A vacuum oven's chamber is a welded square tube, 314.3 mm outside with corner radii of 10.8, and its welded size may vary by a millimetre. A collar round its front stiffens the rim. Design the half that covers the left and lower walls and carries the door's hinge. The other half meets it on the diagonal from upper left to lower right.

Positions are from the tube's axis, seen from the front:

- two 20 mm round posts, welded to the front face at x -196, 93 above and below the axis; together they pull forward with up to 2.5 kN
- M4 screws of the cabinet's lip at x -168.5, heights -120, 0 and 120, and at height -168.5, x -120, 0 and 120
- the cabinet's side wall, inside face at x -215

The tube runs at up to 300 °C. The yearly need is 400.

Being an L, this half can be laid on the tube from outside and pushed home against both walls, whatever size the tube came out. It is laser-cut from 6.35 mm 304, like metal to a welded stainless chamber, and needs no bend.

The frame is 24 mm wide, enough for the M4 row that runs 11.3 mm from the tube. All six holes are drawn at the thread's 4 mm size.

On the left an ear, 256 mm high, reaches out to x -209. That leaves 3 mm beyond the posts for their welds and 6 mm to the cabinet's wall. The posts pull 38.8 mm away from the tube's face, so the ear bends at 2500 × 38.8 / (256 × 6.35² / 6) = 56 MPa. Hot 304 still has about 110 MPa. Outer corners are rounded to 8 mm.

CAD program (OpenSCAD, mm):

```openscad
// Hinge collar.

$fn = 96;

LIP_SCREW = 168.5;
LIP_SCREW_PITCH = 120;
LIP_ROW = [-LIP_SCREW_PITCH, 0, LIP_SCREW_PITCH];
SHELL_LIP_HOLES = concat(
    [for (s = [-1, 1], v = LIP_ROW) [s * LIP_SCREW, v]],
    [for (u = LIP_ROW) [u, LIP_SCREW]]
);
PANEL_LIP_HOLES = [for (u = LIP_ROW) [u, -LIP_SCREW]];
BORE = 304.8;
WALL = 4.76;
HALF = BORE / 2 + WALL;
COLLAR_T = 6.35;
COLLAR_H = 24;
COLLAR_R = 8;
// the collar's ears behind hinge and clamp
HINGE_EAR_X = 209;
HINGE_EAR_W = 256;
CLAMP_EAR_X = 212;
CLAMP_EAR_W = 130;

side = -1;

// The diagonal on which a hoop's halves meet: it is bevelled, welded right through and dressed flush.
module hoop_mitre(side) {
    reach = 2 * CLAMP_EAR_X;
    rotate(side > 0 ? 45 : 225)
        translate([0, -reach])
            square([reach, 2 * reach]);
}

// Rounds outer and inner corners alike.
module fillet_corners(r) {
    offset(r = r) offset(r = -2 * r) offset(delta = r) children();
}

module outline() {
    difference() {
        fillet_corners(COLLAR_R) union() {
            square(2 * (HALF + COLLAR_H), center = true);
            translate([-HINGE_EAR_X, -HINGE_EAR_W / 2])
                square([HINGE_EAR_X, HINGE_EAR_W]);
            translate([0, -CLAMP_EAR_W / 2])
                square([CLAMP_EAR_X, CLAMP_EAR_W]);
        }
        offset(r = COLLAR_R)
            square(2 * (HALF - COLLAR_R), center = true);
    }
}

module collar() {
    linear_extrude(COLLAR_T)
        intersection() {
            difference() {
                outline();
                for (p = concat(SHELL_LIP_HOLES, PANEL_LIP_HOLES))
                    translate(p) circle(2); // M4
            }
            hoop_mitre(side);
        }
}

collar();
```
